- Small swivelling gun for the bonnet of a toy armoured car. The same piece must serve left and right.
- It plugs into a pedestal 12.8 mm across at the top. Datum: centre of that top face.
- The socket is 10 mm across, 9 mm long and open at its lower end. The top of a wheel well lies 3.5 mm below that end.
- The bonnet lies 5.5 mm below the datum, and the barrel sweeps over it.
- A child aims it with a finger and it holds its aim. It also pulls off and pushes back in by hand.
- A finger may also press down on the barrel.
- For ages four and up; small parts are allowed.
- Two per toy, so 200,000 a year. The moulds have no slides.

A barrel that points forward and a peg that points down can only leave a straight-opening mould sideways. I part the gun on its middle plane, so barrel, stem and legs all draw to the two sides. That also makes it symmetrical, and one mould serves both sides of the car.

It is injection moulded in ABS. A stem 4.6 mm thick stands on the pedestal and fills the socket's middle, so it takes the finger's push. A 1.1 mm slit parts it from a springy leg at each end. The legs run free for about 12.5 mm, up to the breech, and are 0.3 mm tight at the socket's foot. Each presses with about 0.8 N, which holds roughly 2.5 N mm. Beads below the socket keep the gun in until it is pulled.

The bore lies 7.5 mm above the pedestal, so the barrel clears the bonnet. Breech and stem are cored from both sides to a 2.2 mm web.

CAD program (CadQuery, mm):

```python
"""Bow gun. The origin lies on its pedestal; it fires along x."""

import math
import cadquery as cq


def tan(degrees):
    return math.tan(math.radians(degrees))


WALL = 1.5
DRAFT = 1.0
PLAY = 0.3  # of the peg in its socket, on the diameter
TIGHT, PAD_L = 0.3, 2.5  # each leg is drawn unbent, its pad this far into the socket's wall
HOOK, HOOK_L, HOOK_GAP = 0.4, 2.2, 0.2
PEDESTAL_D = 13.2
SOCKET_L = 9
GUN_PEG_D, GUN_STEM_T, GUN_SLIT, GUN_LEG_W = 10, 4.6, 1.1, 5
GUN_BORE_Z, GUN_L, GUN_D = 7.5, 26, 4.4
BREECH_FROM, BREECH_TO, BREECH_H, BREECH_W, BREECH_WEB = -8, 7, 8, 7, 2.2
JACKET_D, JACKET_TO, VENTS, VENT_D, VENT_PITCH = 6.4, 17, 3, 2, 3.2


def box(x0, x1, y0, y1):
    return [(x0, y0), (x1, y0), (x1, y1), (x0, y1)]


def figure(y, points, inset, radius):
    """An outline in X and Z at y, moved in by inset, with round corners."""
    wire = cq.Wire.makePolygon([cq.Vector(x, y, z) for x, z in points], close=True)
    if inset:
        wire = wire.offset2D(-inset, "intersection")[0]
    return wire.fillet2D(radius, wire.Vertices())


def rounded(points, y0, y1, inset, draft, radius):
    """A solid of that side view from y0 out to y1, with round corners; it narrows outwards if draft is positive."""
    wires = [figure(y, points, inset + abs(y) * tan(draft), radius) for y in (y0, y1)]
    return cq.Workplane(obj=cq.Solid.makeLoft(wires, True))


def split_peg(d, length, top, land=0):
    """Section of the legs for a socket of that diameter and length. Each runs free down to a pad that presses in the socket's end, and has a bead beyond it."""
    root, pad, neck = (d - PLAY) / 2, d / 2 + TIGHT, -length - HOOK_GAP
    return [(0, top), (0, neck - HOOK_L), (pad - 0.7, neck - HOOK_L), (pad + HOOK, neck - HOOK - 0.2), (pad + HOOK, neck - HOOK / 2), (pad, neck),
            (pad, land - length), (root + 0.1, PAD_L - length), (root, 0), (root, top)]


def through(points, width):
    """A solid of that side view, which narrows from its middle plane to both sides."""
    return cq.Workplane("XZ").polyline(points).close().extrude(width / 2, both=True, taper=DRAFT)


def turned(points):
    """A solid of revolution about Z."""
    return cq.Workplane("XZ").polyline(points).close().revolve(360, (0, 0), (0, 1))


r, jacket, low, high = GUN_D / 2, JACKET_D / 2, GUN_BORE_Z - BREECH_H / 2, GUN_BORE_Z + BREECH_H / 2
peg, shoulder, stem = (GUN_PEG_D - PLAY) / 2, PEDESTAL_D / 2 - 0.4, GUN_STEM_T / 2
breech = [(BREECH_FROM + 2, low), (BREECH_TO, low), (BREECH_TO, high), (BREECH_FROM + 3, high), (BREECH_FROM, GUN_BORE_Z)]

# A stiff stem that stands on the pedestal and bears in it, between two springy legs
gun = turned([(0, -2 * SOCKET_L), (peg, -2 * SOCKET_L), (peg, 0), (shoulder, 0), (shoulder, WALL), (BREECH_W / 2 - 0.5, low + 1), (0, low + 1)])
gun = gun.intersect(through(box(-stem, stem, -SOCKET_L, high), PEDESTAL_D))
legs = turned(split_peg(GUN_PEG_D, SOCKET_L, low + 0.5))
for end in (1, -1):
    leg = through(box(end * (stem + GUN_SLIT), end * GUN_PEG_D, -2 * SOCKET_L, high), GUN_LEG_W)
    gun = gun.union(leg.intersect(legs))

# Breech, and a barrel in a vented jacket
for side in (1, -1):
    gun = gun.union(rounded(breech, 0, side * BREECH_W / 2, 0, 3, 0.6))
barrel = (
    cq.Workplane("XZ", origin=(0, 0, GUN_BORE_Z))
    .polyline([(BREECH_TO - 1, 0), (GUN_L, 0), (GUN_L, r + 0.1), (GUN_L - 0.5, r + 0.6), (GUN_L - 2, r), (JACKET_TO + 1, r), (JACKET_TO, jacket), (BREECH_TO - 1, jacket)])
    .close()
    .revolve(360, (0, 0), (1, 0))
)
vents = (
    cq.Workplane("XZ", origin=((BREECH_TO + JACKET_TO) / 2, 0, GUN_BORE_Z))
    .rarray(VENT_PITCH, 1, VENTS, 1)
    .circle(VENT_D / 2)
    .extrude(JACKET_D, both=True)
)
gun = gun.union(barrel).cut(vents)

# Breech and stem are cored from both sides
core = box(-stem, stem, -SOCKET_L, WALL - 0.5)
for side in (1, -1):
    web = side * BREECH_WEB / 2
    gun = gun.cut(rounded(breech, web, side * BREECH_W / 2, WALL + 0.3, -3, 0.5))
    gun = gun.cut(rounded(core, web, side * PEDESTAL_D / 2, WALL - 0.1, -DRAFT, 0.5))

result = gun
```
